A drone's boom must get past a lift motor to reach the tail; design the link.

The origin is where the motor's axis crosses the boom's; y is forward. The two tubes, 40 mm with a 38 mm bore, end at y = 116 and −84. The motor's mounting face is at z = 9, with four M4 on a 40 mm circle. Its 90 mm bell turns from z = 3.5 downward. Its leads rise at y = −36. Its controller, 32 × 62 × 10 mm, lies above, centred on y = 53, with M3 screws at (20, 34) and (−20, 72), and needs cooling. Cables run from the front tube to the rear.

A fairing leaves z from −20 to 26 and 107 mm of width, which narrows to the tubes at both ends; its lid needs M3 threads at (0, −54) and (20.5, 59), its 4 mm pegs need holes below at y = 131 and −99. Loads: 103 N of thrust, and 55 N from the tail at y = −503, which should not sag. 60 a year.

The link must be stiff and carry heat, so it is 6061-T6, turned at both ends and then milled from round bar. Spigots of 37.8 mm, 30 mm long, are bonded into the tubes. They are bored to 34 mm for the cables.

Between them runs a trough 70 mm wide. Its 3 mm floor, from z = 9 to 12, holds the motor below and the controller above, and spreads the heat. The side rails rise to z = 24. Over the bell everything below z = 5 is cut away, which leaves 1.5 mm above it and 3 mm ahead and behind.

The worst section is the front edge of that cut, at y = 48. There 55 N acts over 551 mm: 30 N m, or about 75 MPa against a yield near 275. Full thrust at the same moment would add about 12 MPa. The tail's load also bends the 96 mm over the bell by about half a degree, so the tail gives by 4 mm and springs back.

Windows at both ends of the floor let the cables rise from the bores into the trough and pass the motor.

The model, in CadQuery:

```python
"""Boom bridge. Joins main boom and tail boom in metal; it carries the rear motor below and cools its controller above."""

import math
import cadquery as cq

BOOM_D = 40
GLUE = 0.1
TUBE_WALL = 1
LEAD_IN = 0.4
BRIDGE, BRIDGE_SPIGOT, BRIDGE_BORE = [(20, -84), (35, -56), (35, 56), (20, 116)], 30, 34  # carries the boom over the rear motor: radius, y
BRIDGE_TOP, BRIDGE_RING, BRIDGE_CORNER = 24, 8, 6
BRIDGE_UNDERSIDE = [(-84, 116, -20), (-70, 100, -17), (-48, 48, 5)]  # from y, to y, z
BRIDGE_POCKET, BRIDGE_TROUGH, BRIDGE_FLOOR = [(16, -76), (30, -50), (30, 52), (16, 108)], 25, (-61, 86)  # half width, y; half width above the floor; the floor's ends
PEG_D = 4
PEG_IN = 15
BOOM_BORE = BOOM_D - 2 * TUBE_WALL
LIFT_MOTOR = (90, 83, 18, 28, 40, (15, 24, 5), 40, (8, 10))
PLATE_Z = 9
PLATE_T = 3
PHASE_SLOT = -36
SHAFT_HOLE = 14
PHASE_WINDOW = (26, 18, 6)
LID_POSTS = [(0, -54), (20.5, 59)]
ESC_Y = 53
ESC_EARS = [(20, -19), (-20, 19)]


def block(x0, x1, y0, y1, z0, z1):
    return cq.Workplane("XY", origin=(x0, y0, z0)).box(x1 - x0, y1 - y0, z1 - z0, centered=False)


def along_y(y0, y1, d):
    return cq.Workplane("XZ", origin=(0, y0, 0)).circle(d / 2).extrude(y0 - y1)


def bridge_pocket(z0, z1, half=99, y0=-200, y1=200):
    """The bridge's hollow from z0 to z1, no wider than half and between y0 and y1."""
    return (
        cq.Workplane("XY", origin=(0, 0, z0))
        .polyline(BRIDGE_POCKET + [(-x, y) for x, y in BRIDGE_POCKET[::-1]])
        .close()
        .extrude(z1 - z0)
        .intersect(block(-half, half, y0, y1, z0, z1))
        .edges("|Z")
        .fillet(BRIDGE_CORNER)
    )


def drive_holes():
    """For a lift motor's shaft, screws and leads, and tapped M3 for its controller and the lid."""
    length, width, corner = PHASE_WINDOW
    window = (
        cq.Workplane("XY", origin=(0, PHASE_SLOT, PLATE_Z))
        .rect(length, width)
        .extrude(PLATE_T)
        .edges("|Z")
        .fillet(corner)
    )
    pitch = LIFT_MOTOR[6] / math.sqrt(2)
    plate = cq.Workplane("XY", origin=(0, 0, PLATE_Z))
    shaft = plate.circle(SHAFT_HOLE / 2).extrude(PLATE_T)
    screws = plate.rarray(pitch, pitch, 2, 2).circle(2.25).extrude(PLATE_T)
    taps = plate.pushPoints(plate_taps()).circle(1.5).extrude(PLATE_T)
    return [shaft, screws, taps, window]


def plate_taps():
    return LID_POSTS + [(x, ESC_Y + y) for x, y in ESC_EARS]


rear, front = BRIDGE[0][1], BRIDGE[-1][1]
spigot_r = BOOM_BORE / 2 - GLUE
spigot_rear, spigot_front = rear - BRIDGE_SPIGOT, front + BRIDGE_SPIGOT

# body and both spigots, with their lead-in chamfers
bridge = (
    cq.Workplane("XY")
    .polyline([
        (0, spigot_rear),
        (spigot_r - LEAD_IN, spigot_rear),
        (spigot_r, spigot_rear + LEAD_IN),
        (spigot_r, rear),
        *BRIDGE,
        (spigot_r, front),
        (spigot_r, spigot_front - LEAD_IN),
        (spigot_r - LEAD_IN, spigot_front),
        (0, spigot_front),
    ])
    .close()
    .revolve(360, (0, 0, 0), (0, 1, 0))
)

# bores
bridge = bridge.cut(along_y(-200, rear + BRIDGE_RING + 1, BRIDGE_BORE))
bridge = bridge.cut(along_y(front - BRIDGE_RING - 1, 200, BRIDGE_BORE))

# flat top and stepped underside
bridge = bridge.cut(block(-40, 40, rear, front, BRIDGE_TOP, 40))
for y0, y1, z in BRIDGE_UNDERSIDE:
    bridge = bridge.cut(block(-40, 40, y0, y1, -40, z))

# hollows below and above the plate
bridge = bridge.cut(bridge_pocket(PLATE_Z - 40, PLATE_Z))
bridge = bridge.cut(bridge_pocket(PLATE_Z + PLATE_T, PLATE_Z + PLATE_T + 20, half=BRIDGE_TROUGH))

# openings through the plate
bridge = bridge.cut(bridge_pocket(PLATE_Z, PLATE_Z + PLATE_T, y1=BRIDGE_FLOOR[0]))
bridge = bridge.cut(bridge_pocket(PLATE_Z, PLATE_Z + PLATE_T, y0=BRIDGE_FLOOR[1]))
for opening in drive_holes():
    bridge = bridge.cut(opening)

# peg holes through the spigots' lower walls
pegs = (
    cq.Workplane("XY", origin=(0, 0, -30))
    .pushPoints([(0, rear - PEG_IN), (0, front + PEG_IN)])
    .circle(PEG_D / 2 + GLUE)
    .extrude(20)
)
bridge = bridge.cut(pegs)

result = bridge
```
